A landing leg hangs under each motor pod of our inspection drone, and this piece holds it there. Datum: the pod's lower face, z up, on the motor axis.

The pod's mouth is 54.6 mm across and needs closing. Three M3 screws on a 43 mm circle, the first on the x axis, run up in 4.5 mm sleeves that also pass through your piece and end at z -2.7, under flanged heads 6.9 mm across. Pillars surround them, 8.4 mm across at the root and 7.9 mm where they end at z 0. The leg is a tube 10 mm outside and 8 mm inside; its top is at z -25 and the ground at z -122. Some legs hold an antenna, whose stem, up to 4.7 mm wide, rises past z 0.

A rough landing puts 64 N up the leg. The pod takes in cooling air here and must drain. Count on 800 a year.

Landing load, air and an antenna all pass through this one piece. At 800 a year I mould it in glass-filled nylon.

The leg is glued 29 mm deep into a tapered bore, which clears it by 0.1 mm all round at the top and 0.4 mm at the mouth, and bears on a shoulder at z -25. Over the tube's end, 64 N is only 2.3 MPa. A 6 mm hole through the shoulder passes the antenna.

The flange is 2.7 mm thick, with a thin lip that covers the pod's mouth. A low ring on top fits between the pillars with 0.4 mm to spare. The screw holes clear the metal sleeves by 0.1 mm a side, so the sleeves centre the leg and the screws clamp on metal.

Four ribs run from the flange, where they reach 18 mm from the axis, almost down to the socket's mouth. They stiffen it against sideways knocks, and their roots are rounded 1 mm. Between them are four 6 mm holes for air and water. The ring stands outside these holes, and unbroken it would dam water 1.5 mm deep, about 2 ml, against the pod's wall. So it has four gaps 4 mm wide, down to z 0, one in line with each hole.

The model, in build123d:

```python
"""Leg socket."""

import math
from build123d import *

WALL = 1.5
POD_Z = 122
POD_BORE = 54.6
DRAFT, MOULD_PLAY = 0.6, 0.1                 # degrees; least gap a side in a moulded seat
SLOPE = math.tan(math.radians(DRAFT))
LEG_SCREW_R, FLANGE_D, FLANGE_T = 21.5, 53, 2.7
PILLAR_D = 8.4
LIMITER_D = 4.5
INTAKE_R, INTAKE_D = 11.7, 6
RING_GAP = 4
LIP_T = 0.9
SOCKET_D, SOCKET_Z, RIB_R, RIB_T, RIB_BLEND = 12.6, 68, 18, 1.2, 1
LEG_D = 10
LEG_L = 95
FOOT_FLOOR = 2
CUT = Mode.SUBTRACT


def profile(*points):
    """Half the section of a round piece, as radius and height."""
    return Plane.XZ * Face(Wire.make_polygon([(r, z, 0) for r, z in points]))


LEG_END = FOOT_FLOOR + LEG_L - POD_Z
LIMITER_HOLE = LIMITER_D + 2 * MOULD_PLAY

drop, r, bore, lip = SOCKET_Z - POD_Z, SOCKET_D / 2, LEG_D / 2 + MOULD_PLAY, POD_BORE / 2 + 0.5
pilot = LEG_SCREW_R - PILLAR_D / 2 - 0.2
with BuildPart() as socket:
    # the flange's lip closes the mouth that the pod's core leaves by
    revolve(profile((0, drop), (r, drop), (r - (drop + FLANGE_T) * SLOPE, -FLANGE_T), (FLANGE_D / 2 - 0.6, -FLANGE_T), (lip, -LIP_T), (lip, 0),
                    (pilot, 0), (pilot, 1), (pilot - 0.5, 1.5), (pilot - WALL, 1.5), (pilot - WALL, 0), (0, 0)))
    fillet(socket.faces().filter_by(Plane.XY).sort_by(Axis.Z)[1].inner_wires()[0].edges(), 1.2)
    for angle in (0, 90):
        with BuildSketch(Plane.XY.offset(-FLANGE_T)):
            Rectangle(2 * RIB_R, RIB_T - 2 * (drop + 5) * SLOPE, rotation=angle)
        with BuildSketch(Plane.XY.offset(drop + 5)):
            Rectangle(SOCKET_D - 1.2, RIB_T, rotation=angle)
        loft(ruled=True)
    # the ribs' roots are rounded along the flange and on down the tube
    fillet([e for e in socket.edges().filter_by(GeomType.LINE) if abs(e.center().Z + FLANGE_T) < 0.01 and e.length > RIB_R / 2], RIB_BLEND)
    revolve(profile((0, drop), (bore + (LEG_END - drop) * SLOPE, drop), (bore, LEG_END), (3, LEG_END), (3, LEG_END + WALL),
                    (bore - 0.3, LEG_END + WALL), (bore - 0.3 - LEG_END * SLOPE, 0), (0, 0)), mode=CUT)
    with PolarLocations(LEG_SCREW_R, 3):
        Cylinder(LIMITER_HOLE / 2, 8, mode=CUT)
    with PolarLocations(INTAKE_R, 4, 45):      # cooling air comes in here, and rain runs out
        Cylinder(INTAKE_D / 2, 8, mode=CUT)
    with PolarLocations(pilot - WALL / 2, 4, 45):      # gaps in the ring let water by the pod's wall run to these holes
        Box(2 * WALL, RING_GAP, 2 * WALL, align=(Align.CENTER, Align.CENTER, Align.MIN), mode=CUT)

result = socket.part
```
